Racking a breaker truck means turning a lead screw with a 14 mm square crank. This part holds the screw's front end to the truck's beam. Distances run forward from the mounting face.

- Beam: two 9 mm holes, 30 mm to each side of the screw's axis. The face is the floor of a channel whose flanges lie 17.5 mm above and 18.5 mm below the axis and reach 25 mm forward; inside bend radius 3 mm.
- Screw: a collar, 28 mm in diameter and 6 mm long, turns between two bronze washers, 27.5 x 2 mm, the rear one on the beam. In front follow a 19.94 mm journal up to 15 mm and the square from 16 to 30 mm.
- Crank: its socket is up to 24 mm across.
- Thrust: 1.5 kN in use. A crank forced with 25 N m gives 6.7 kN, and nothing may yield.
- Indoors, 800 a year.

The housing must take 6.7 kN of forward thrust, guide the journal and leave the square open to the crank. I chose an investment casting in C45, zinc plated: flange, barrel and stepped bore come out of one mould, and only the 20 mm bearing is reamed and the pocket's floor faced.

- **Pocket:** 29 mm in diameter and 10.2 mm deep. Collar and washers fill 10 mm, so the screw has 0.2 mm of end play. As cast, the depth can be off by 0.1 mm or more, and with the tolerances of collar and washers that could use up the play and clamp the screw. So the pocket is cast 0.5 mm shallow, and its floor is faced to depth from the mounting face.
- **Mouth:** 25 mm in diameter, for the socket. It ends 1 mm in front of the square.
- **Barrel:** 32 mm outside, to pass between the channel's flanges. Beside the pocket its wall is 1.5 mm, or 144 mm², which 6.7 kN loads to 47 MPa.
- **Flange:** 80 x 34 x 6 mm. Each bolt pulls with 3.35 kN, 14 mm outside the barrel. That is 47 N m over 193 mm³, chamfers taken off, or 243 MPa. At 4 mm it would pass 500 MPa, and C45 would yield. A 2 mm chamfer at the rear lets it sit between the channel's bends.

The part in FreeCAD (millimetres):

```python
"""Screw housing."""

import math

import FreeCAD as App
import Part
from FreeCAD import Vector

O = Vector(0, 0, 0)
RIGHT = Vector(1, 0, 0)
BACK = Vector(0, 1, 0)
SCREW_D = 20
HOUSING_BOLTS = (-30, 30)


def corner(before, here, after):
    """Start, middle and end of the arc that rounds a corner (u, v, radius)."""
    a, b, c = (Vector(p[0], p[1], 0) for p in (before, here, after))
    back, on = (a - b).normalize(), (c - b).normalize()
    half = back.getAngle(on) / 2
    reach = here[2] / math.tan(half)
    return [b + back * reach, b + (back + on).normalize() * (here[2] / math.sin(half) - here[2]), b + on * reach]


def outline(*points):
    """A closed outline; a third number rounds that corner."""
    corners = [corner(points[k - 1], p, points[(k + 1) % len(points)]) if len(p) > 2 else [Vector(p[0], p[1], 0)] for k, p in enumerate(points)]
    edges = []
    for here, following in zip(corners, corners[1:] + corners[:1]):
        if len(here) == 3:
            edges.append(Part.Arc(*here).toShape())
        if (following[0] - here[-1]).Length > 1e-6:
            edges.append(Part.LineSegment(here[-1], following[0]).toShape())
    return Part.Face(Part.Wire(edges))


def spin(section):
    """Revolves a section drawn in (radius, level)."""
    return section.revolve(O, BACK, 360)


flange = outline((-40, -8, 3), (-26, -17, 3), (26, -17, 3), (40, -8, 3), (40, 8, 3), (26, 17, 3), (-26, 17, 3), (-40, 8, 3))
flange.Placement = App.Placement(Vector(0, -6, 0), App.Rotation(RIGHT, 90))
housing = flange.extrude(BACK * 6)
housing = housing.makeChamfer(2, [e for e in housing.Edges if e.CenterOfMass.y > -0.01])

barrel = spin(outline((0, -6), (16.8, -6), (16, -6, 0.8), (16, -25.5, 0.6), (18, -25.5), (18, -31, 1.5), (0, -31)))
housing = housing.fuse(barrel).removeSplitter()

bore = spin(outline((0, 0), (14.5, 0), (14.5, -10.2, 0.5), (SCREW_D / 2, -10.2), (SCREW_D / 2, -16), (12.5, -16, 1), (12.5, -31), (0, -31)))
housing = housing.cut(bore)
for x in HOUSING_BOLTS:
    housing = housing.cut(Part.makeCylinder(9 / 2, 6, Vector(x, -6, 0), BACK))

result = housing.removeSplitter()
Part.show(result)
```
